- Front leg of a toy tarantula that rolls on hidden wheels. The leg trails on the floor and must look alive.
- Datum: upright pivot axis at the origin, X outward, floor at z 0, mm.
- The body traps the root between two blind round seats on the pivot axis, 3.3 diameter at the mouth, narrowing 1 degree a side: one from z 11.5 down to 9.1, one from z 15.5 upward, free to z 19.5.
- Between them the root leaves through a notch in the body wall, whose flanks open 7 degrees on each side and would stand 3.63 apart at the axis. These flanks are the swing stops. The wall ends within 5 of the axis. Inward of the axis there is room for 2.
- Toe no further out than 95; knee below z 50.
- A child's pull of 70 N outward must not free it.
- It gets stepped on, and should drag as little as possible.
- 200,000 a year.

A leg that is pulled and trodden on should bend, not snap, so it is a firm thermoplastic rubber of about Shore D 45, moulded in one piece and coated matt brown.

The root is a tongue 3.6 mm wide and 3.8 mm high, which fits the notch and lies along its flanks at 7 degrees. At 70 N it sees 70 / 13.7 = 5.1 MPa. A 3 mm peg stands out above and below it; two sections share the pull at 5.0 MPa. Outside the wall the tongue flares to 5.4 mm to join the limb.

The leg climbs to a knee, then falls to a flat oval foot with its toe 84 mm out. It is about 8.6 mm thick, with two swollen joints. A channel from below saves weight on the floor; it leaves about 1.4 mm at the roof and at half height, and less toward the lower edges. The foot is shaped about 0.9 mm clear of the floor; the peg's play lets it drop and touch lightly.

The part in CadQuery (millimetres):

```python
"""First leg."""

import math
import cadquery as cq

PLAY = 0.1
TONGUE_Z = 13.8
TONGUE_W = 3.6
TONGUE_LOW = 11.5
TONGUE_TOP = 15.3
TONGUE_FLARE = 0.9
PEG_D = 3
PEG_LOW = 9.3
PEG_TOP = 19
FOOT_Z, LEG_W, LEG_H, LEG_WALL, KNUCKLE, ROOT_END, ROOT_ROUND = 4, 8.6, 8, 1.4, 0.7, 4.8, 3.6
SECTION_STEP = 2.1
LEG_PATH = ((9.4, TONGUE_Z, 0), (19, 37, 6.5), (32.5, 33, 9), (42.5, 25, 20), (55, 17.5, 20), (70, FOOT_Z, 7), (84, FOOT_Z, 0))  # x, z, bend radius
LEG_KNUCKLES = (35, 57)


def spaced(rows, count):
    """Rows at even steps, on curves that pass through the given ones and never overshoot them."""
    steps = [math.dist(a[:3], b[:3]) for a, b in zip(rows, rows[1:])]
    rates = [[(v - u) / h for u, v in zip(a, b)] for a, b, h in zip(rows, rows[1:], steps)]
    slopes = [rates[0], *([2 * p * q / (p + q) if p * q > 0 else 0 for p, q in zip(a, b)] for a, b in zip(rates, rates[1:])), rates[-1]]
    run, out = [0], []
    for h in steps:
        run.append(run[-1] + h)
    for i in range(count):
        s = i * run[-1] / (count - 1)
        k = min(sum(start <= s for start in run) - 1, len(steps) - 1)
        t, h = (s - run[k]) / steps[k], steps[k]
        out.append(tuple((1 + 2 * t) * (1 - t) ** 2 * a + t * (1 - t) ** 2 * h * p + t * t * (3 - 2 * t) * b + t * t * (t - 1) * h * q
                         for a, b, p, q in zip(rows[k], rows[k + 1], slopes[k], slopes[k + 1])))
    return out


def oval(degrees, n):
    """A point on the unit oval of fullness n: 2 is a circle, 6 nearly a square."""
    c, s = math.cos(math.radians(degrees)), math.sin(math.radians(degrees))
    r = (abs(c) ** n + abs(s) ** n) ** (-1 / n)
    return r * c, r * s


def spine(path):
    """A limb's centre line, from just under its root to the toe."""
    spots = [cq.Vector(x, z) for x, z, _ in path]
    start = spots[0] - (spots[1] - spots[0]).normalized() * ROOT_END
    line = cq.Workplane("XZ").moveTo(start.x, start.y)
    for before, at, after, (*_, r) in zip(spots, spots[1:], spots[2:], path[1:]):
        u, v = (at - before).normalized(), (after - at).normalized()
        run = r * math.tan(u.getAngle(v) / 2)
        bend, leave = at - u * run, at + v * run
        line = line.lineTo(bend.x, bend.y).tangentArcPoint((leave.x, leave.y), relative=False)
    return line.lineTo(spots[-1].x, spots[-1].y).wire().val()


def across(line, s):
    """The workplane square to a centre line at length s, its X level."""
    t = max(0, min(1, s / line.Length()))
    way = line.tangentAt(t)
    origin = line.positionAt(t) + way * (s - t * line.Length())
    return cq.Workplane(cq.Plane(origin, cq.Vector(0, 1, 0), way))


def limb_skin(line, knuckles):
    """Round on top, swollen at each knuckle, with a flat oval foot."""
    toe, w, h = line.Length(), LEG_W, LEG_H
    foot = 10.2
    girth = [(0, 3, 2.8), (1.2, w - 2.2, h - 2.4), (ROOT_ROUND, w - 0.2, h - 0.8), (16, w + 0.2, h + 0.3)]
    for k in reversed(knuckles):
        girth += [(toe - k - 6, w, h), (toe - k, w + KNUCKLE, h + KNUCKLE), (toe - k + 5, w - 0.1, h - 0.2)]
    girth += [(toe - 17, w - 0.6, h - 1), (toe - 11, foot, 6.8), (toe - 6, foot - 0.4, 6.4), (toe - 2, foot - 3.2, 4.8), (toe, 1.8, 1.6)]
    ring = [oval(a, 2.1 if 0 <= a % 360 <= 180 else 3.2) for a in (270 + 22.5 * k for k in range(16))]
    sections = []
    for s, wide, high in spaced(girth, round(toe / SECTION_STEP)):
        points = [(u * wide / 2, v * high / 2) for u, v in ring]
        sections.append(across(line, s).spline(points, periodic=True, parameters=list(range(17)), makeWire=True).val())
    return cq.Workplane(obj=cq.Solid.makeLoft(sections))


def limb_channel(line, wall):
    """A channel cores each limb out from below, so that its foot lies lightly on the floor; its roof is thicker over the tongue."""
    toe, half, roof = line.Length(), LEG_W / 2 - wall, LEG_H / 2 - wall
    rows = [(-1.5, half - 0.1, 1.1), (18, half, roof), (toe - 30, half - 0.1, roof - 0.1), (toe - 17, half - 0.2, roof - 0.5), (toe - 9, half, roof - 0.8), (toe - 5, half - 0.5, 0.8), (toe - 3.5, 0.7, 0.4)]
    low, flare = -LEG_H / 2 - 0.9, 0.8
    sections = []
    for s, c, top in spaced(rows, round(toe / SECTION_STEP)):
        side = [(c + flare, low), (c + flare * 0.6, low * 0.6), (c + flare * 0.2, low * 0.2), (c * 0.93, top * 0.35), (c * 0.6, top * 0.82)]
        points = [*side, (0, top), *((-u, v) for u, v in reversed(side))]
        sections.append(across(line, s).spline(points, parameters=[0, 1.2, 2.4, 3.6, 4.6, 5.6, 6.6, 7.6, 8.8, 10, 11.2]).close().val())
    return cq.Workplane(obj=cq.Solid.makeLoft(sections))


reach = LEG_PATH[0][0]
r, half = PEG_D / 2, TONGUE_W / 2
side = [(-r - PLAY, half), (reach - 4.2, half), (reach - 2.4, half + TONGUE_FLARE), (reach, half + TONGUE_FLARE)]
tongue = (
    cq.Workplane("XY", origin=(0, 0, TONGUE_LOW))
    .polyline([*side, *((x, -y) for x, y in reversed(side))])
    .close()
    .extrude(TONGUE_TOP - TONGUE_LOW)
    .edges("|Z").edges(">>X[1]").fillet(2)
    .edges("|Z").edges("<X").fillet(r)
)

# A straight pin with a lead-in at each tip.
peg = (
    cq.Workplane("XY", origin=(0, 0, PEG_LOW))
    .circle(r)
    .extrude(PEG_TOP - PEG_LOW)
    .faces("|Z").edges().chamfer(0.3)
)

line = spine(LEG_PATH)
result = (
    limb_skin(line, LEG_KNUCKLES)
    .union(tongue)
    .cut(limb_channel(line, LEG_WALL))
    .union(peg)
)
```
